A thin water bar wets the mopping roller of a cleaning robot through a row of holes on its underside. The bar lies loosely in two upright plates and could turn or slide, so that the water would miss. A small piece must fix it to one plate.

- Datum: the bar's axis, where it comes out of the plate's outer face.
- The bar is stainless steel 304 tube, 9.525 mm outside, 1.2 mm wall.
- A push-in end cap, 15 mm across, starts 5 mm from the plate.
- The plate is 3.04 mm aluminium and reaches 29 mm above the axis.
- Load: a tug of 20 N on the bar's hose, 20 mm off the axis, gives 0.4 N m.
- The bar must come out lengthwise for cleaning.
- Always wet. 300 a year.

Only 5 mm of bar shows between plate and end cap, so a clamp would not fit. A flat tab welded to the bar does: at 1.52 mm thick it leaves 3.5 mm for the weld. It is 304 like the bar, so the two weld well and both stand the wet. Laser cutting forms it; there is no bend.

The outline is a slot shape, 15 mm wide and 30 mm long. One end has a 9.675 mm hole, 0.15 mm over the bar, with a ring 2.7 mm wide round it to weld to. The other has a 3.4 mm hole for an M3 screw, which goes into a thread in the plate.

The holes are 15 mm apart. The screw's head then clears the end cap by more than 4 mm, and the tab stays below the plate's top edge. A 0.4 N m twist loads the screw with 0.4/0.015 = 27 N. With that screw out and the hose's fitting pulled off, the bar draws out with its tab.

The part in CadQuery (millimetres):

```python
"""Drip tab. Welded on the water bar and screwed to the plate, it keeps the bar's holes over the roller.

Drawn lying flat from the brief's datum: z runs along the bar, out of the plate; y is upward in the robot.
"""

import cadquery as cq

INOX = 1.52
CLEARANCE = {3: 3.4, 3.5: 4, 4: 4.5, 5: 5.5}
DRIP_D = 9.525
DRIP_TAB = 15

result = (
    cq.Workplane("XY")
    .pushPoints([(0, DRIP_TAB / 2)])
    .slot2D(2 * DRIP_TAB, DRIP_TAB, 90)
    .pushPoints([(0, 0)])
    .circle((DRIP_D + 0.15) / 2)
    .pushPoints([(0, DRIP_TAB)])
    .circle(CLEARANCE[3] / 2)
    .extrude(INOX)
)
```
